- Inner half of the fork that joins a lift cylinder to the side of a boom.
- Datum: outer face of the boom's side plate, 10 mm thick. Behind it, on the same axis, a cross tube with a 60.1 mm bore runs through the boom.
- Cylinder eye: middle 65 mm out, 20 thick, 68 across. Its bearing's inner ring is 22 wide with a 30 mm bore.
- Outer half: a round cheek of 104 mm, inner face 76.5 mm out. A curved bridge, 25 thick and from 38 to 52 mm radius, comes back from it toward the boom.
- Pin: 29.96 mm, ending 25.5 mm out.
- Load: 21 kN across the axis at the eye.
- All of it is welded, and the fork must come out true. 12 a year.

The load stands 65 mm off a plate only 10 mm thick and would bend it. A spigot of 59.7 mm therefore goes 25 mm in, through the plate and 15 mm into the cross tube, which takes the moment. Even if the spigot carried all 21 kN × 65 mm alone, it would see about 70 MPa.

Outside, the boss is 104 mm across like the cheek, and ends 51.5 mm out, where the bridge is welded on. From there a hub of 40 mm stands 2 mm proud. It alone touches the bearing's inner ring, and the eye keeps 3.5 mm from the rest.

It is turned from S355, which welds well. The hub gets stock: after welding it is faced to leave a gap of 23 mm, half a millimetre each side of the ring, and the 30 mm bore is cut in line with the cheek.

The model, in CadQuery:

```python
"""Apex boss. Its hub is faced to the fork's gap after welding."""

import cadquery as cq

LIFT_W = 150
BOOM_W = 85
APEX_D = 104
APEX_SPIGOT = 59.7
BRIDGE_THICK = 25
PIN = 30
GAP = 23
CHEEK_W = LIFT_W + GAP / 2

APEX_HUB = CHEEK_W - GAP - BOOM_W

face = CHEEK_W - BRIDGE_THICK - BOOM_W
boss = (
    cq.Workplane("XY")
    .circle(APEX_D / 2)
    .extrude(face)
    .faces(">Z")
    .workplane()
    .circle(40 / 2)
    .extrude(APEX_HUB - face)
    .faces("<Z")
    .workplane()
    .circle(APEX_SPIGOT / 2)
    .extrude(25)
    .faces("<Z")
    .edges()
    .chamfer(1)
    .faces("<Z")
    .workplane()
    .hole(PIN)
)

result = boss
```
